Please design the cover for the front end of a low treadmill. It closes the space ahead of the front roller and carries the electrical units there.

Measure x rearward from the front face, y from the middle, z from the floor. It is welded between two steel side walls whose inner faces are 752 apart; at the front they are 120 high for a length of 80. The belt on its roller begins at x = 63 and reaches z = 61. Castor wheels stand as near as x = 85.

It carries:
- a roller driver, 60 x 120 x 30, two M4 threads 100 apart, centred at y = -40, z = 70 on the front;
- a relay, 40 x 64 x 36, two M4 threads 52 apart, centred at x = 35, y = 70 under the top;
- an M12 cable gland at y = 140, z = 75;
- a lead clip's M4 screw at y = -250, z = 23.

The units weigh 0.33 kg together. Indoor use, 40 a year.

The units are light and the walls hold both ends, so 1.5 mm S235 sheet is enough. It is laser cut with all its holes, folded twice and welded in, then coated with the deck.

The front drops from z = 120 to 12, which leaves a gap over the floor. The top is 80 deep and ends ahead of the castors. From its rear edge a 19 mm lip turns down: it stiffens the 752 mm span and turns the raw edge away from feet. The lip ends at z = 101, about 40 above the belt.

The driver hangs inside the front and leaves 30 mm or so to the belt. The relay hangs under the top, with its underside at z = 82, clear above the belt's height. Both are held by screws from outside through 4.5 mm holes, so they can be changed without opening the weldment. The gland has a 12.2 mm hole.

CAD program (build123d, mm):

```python
"""Deck hood. Here x = 0 lies 590 behind the front face; y and z are the brief's."""

import math
from build123d import *

DECK_FRONT = -590
DECK_HALF = 376
DECK_Z = 58
FACING_T = 0.8
WALL_BOTTOM = 10
HOOD_REAR, HOOD_TOP, HOOD_T = -510, 120, 1.5
ROLLER_D = 50
CORD_AT, ROLLER_DRIVER_AT, ROLLER_DRIVER_PITCH = (140, 75), (-40, 70), 100  # y, z on the hood's front
RELAY_AT, RELAY_PITCH = (-555, 70), 52  # x, y on the hood's top
LEAD_CLIP_Y, LEAD_CLIP_DROP = -250, 11  # on the hood's front
ROLLER_Z = DECK_Z + FACING_T - ROLLER_D / 2
CLEAR = {3: 3.4, 4: 4.5, 5: 5.5, 6: 6.6, 8: 9}
DOWN = (Align.CENTER, Align.CENTER, Align.MAX)


def sin(degrees):
    return math.sin(math.radians(degrees))


def cos(degrees):
    return math.cos(math.radians(degrees))


def facing(origin, way, x_dir=None):
    """A place whose z points this way."""
    return Location(Plane(origin, x_dir=x_dir, z_dir=way))


def rounded(corners):
    """A face through corners (x, y) or (x, y, radius)."""
    points, turns = [Vector(*c[:2]) for c in corners], []
    for k, p in enumerate(points):
        r = corners[k][2] if len(corners[k]) > 2 else 0
        a, b = (points[k - 1] - p).normalized(), (points[(k + 1) % len(points)] - p).normalized()
        half = a.get_angle(b) / 2
        reach = r * cos(half) / sin(half)
        turns.append((p + a * reach, p + (a + b).normalized() * (r / sin(half) - r), p + b * reach) if r else (p, None, p))
    edges = []
    for (start, middle, end), (following, _, _) in zip(turns, turns[1:] + turns[:1]):
        if middle is not None:
            edges.append(Edge.make_three_point_arc(start, middle, end))
        if (following - end).length > 1e-6:
            edges.append(Edge.make_line(end, following))
    face = Face(Wire(edges))
    return face if face.normal_at().Z > 0 else -face


def folded(line, t, r=None):
    """The section of a sheet t thick along its middle line; a corner's third number, or r, is its inside radius."""
    points, sides = [Vector(*p[:2]) for p in line], ([], [])
    ways = [(b - a).normalized() for a, b in zip(points, points[1:])]
    for k, p in enumerate(points):
        before, after = ways[max(k - 1, 0)], ways[min(k, len(ways) - 1)]
        mitre, turn = (before + after).normalized(), before.cross(after).Z
        inside = line[k][2] if len(line[k]) > 2 else r or t
        for side, sign in zip(sides, (1, -1)):
            q = p + Vector(-mitre.Y, mitre.X) * (sign * t / 2 / mitre.dot(after))
            side.append((q.X, q.Y, 0 if abs(turn) < 1e-9 else inside + t * (sign * turn < 0)))
    return rounded(sides[0] + sides[1][::-1])


def blind(d, depth):
    Cylinder(d / 2, depth, align=DOWN, mode=Mode.SUBTRACT)


def pair(at, pitch):
    """Two places either side of at, along y."""
    return [(at[0], at[1] + s * pitch / 2) for s in (-1, 1)]


front, top, rear = DECK_FRONT + HOOD_T / 2, HOOD_TOP - HOOD_T / 2, HOOD_REAR - HOOD_T / 2
with BuildPart() as hood:
    extrude(Plane.XZ * folded([(front, WALL_BOTTOM + 2), (front, top), (rear, top), (rear, top - 18)], HOOD_T), DECK_HALF, both=True)
    with Locations(facing((DECK_FRONT, *CORD_AT), (-1, 0, 0))):
        blind(12.2, HOOD_T)
    with Locations([facing((DECK_FRONT, ROLLER_DRIVER_AT[0] + s * ROLLER_DRIVER_PITCH / 2, ROLLER_DRIVER_AT[1]), (-1, 0, 0)) for s in (-1, 1)]):
        blind(CLEAR[4], HOOD_T)
    with Locations(facing((DECK_FRONT, LEAD_CLIP_Y, ROLLER_Z - LEAD_CLIP_DROP), (-1, 0, 0))):
        blind(CLEAR[4], HOOD_T)
    with Locations(pair(RELAY_AT, RELAY_PITCH)):
        Hole(CLEAR[4] / 2)

result = hood.part
```
